- Holds two 2 mm aluminium decks of a small robot apart, with their facing sides 50 mm from each other.
- Each deck has a 3.4 mm hole on the pillar's axis. An M3 × 8 screw comes through it from outside.
- Six of these share the load. At worst one carries 36 N in compression.
- The screws are tightened to about 1 kN and must not dent the decks, which are 5052-H32.
- Two of them stand with their axes 6.5 mm from the edge of a deck notch and should not overhang it.
- The pillars stay in plain sight and are handled every day, indoors.
- Quantity: 1,800 a year.

The 36 N load is nothing for a metal rod. The clamping force sets the diameter. At 7 mm, with a 0.4 mm chamfer outside and a 3.6 mm countersink inside, each end bears on a ring of about 20 mm². One kilonewton then gives 50 MPa. A 5 mm rod would leave under 4 mm² and press into the deck. At 7 mm the side also stays 3 mm inside the notch's edge.

It is turned from 6061-T6 bar to 50 mm, one end and then the other, so its length and square ends come from the lathe. Bright plating suits a part in view.

The M3 × 8 screw reaches 6 mm past the deck. Each end has 8 mm of full thread in a hole drilled 10.5 mm deep, so the screw cannot bottom and the tap has room.

CAD program (CadQuery, mm):

```python
"""Pillar."""

import cadquery as cq

M2_5, M3, M4 = 2.5, 3, 4
PITCH = {M2_5: 0.45, M3: 0.5, M4: 0.7}
PILLAR_D, PILLAR_L = 7, 50
PILLAR_THREAD, PILLAR_DRILL, PILLAR_SINK = 8, 10.5, 3.6
EDGE = 0.4  # chamfer round the outside of both ends

pillar = (
    cq.Workplane("XY")
    .circle(PILLAR_D / 2)
    .extrude(PILLAR_L)
    .edges("%CIRCLE")
    .chamfer(EDGE)
)
for end in ("<Z", ">Z"):
    pillar = (
        pillar.faces(end)
        .workplane()
        .cskHole(M3, PILLAR_SINK, 90, depth=PILLAR_THREAD)
        .faces(end)
        .workplane()
        .hole(M3 - PITCH[M3], PILLAR_DRILL)
    )

result = pillar
```
